A household cleaning robot holds its lid shut, and its dirt bin down, with one small magnet each. Each magnet needs something to pull on.

1. The magnet is a disc 8 mm across and 2 mm thick, facing this part squarely.
2. Lid: about 2 N across a 0.5 mm gap. Bin: about 5 N across 0.2 mm. The same part serves both.
3. The two halves may meet up to 1 mm out of line.
4. Its seat in the plastic can be up to 11 mm across and 1.2 mm deep.
5. Room air, with damp dust.
6. 120,000 a year.

The part has to carry the magnet's flux, so it is soft steel: a plain disc blanked from DC01 strip in one stroke, tumbled to take off the burr and zinc plated against damp.

At 10 mm across it stands 1 mm past the magnet all round, which covers the misalignment. The thickness follows from the bin's 5 N. Over the magnet's 50 mm² that pull needs about 0.5 T, or 25 µWb. This flux spreads outward through the disc at the magnet's edge, where 0.8 mm of steel offers 25.1 x 0.8 = 20 mm². That makes 1.25 T, below the level at which soft steel saturates. With no hole and no marked side, it can be laid in either way up.

CAD program (CadQuery, mm):

```python
"""Strike."""

import cadquery as cq

STRIKE_D = 10
STRIKE_T = 0.8


result = cq.Workplane("XY").circle(STRIKE_D / 2).extrude(STRIKE_T)
```
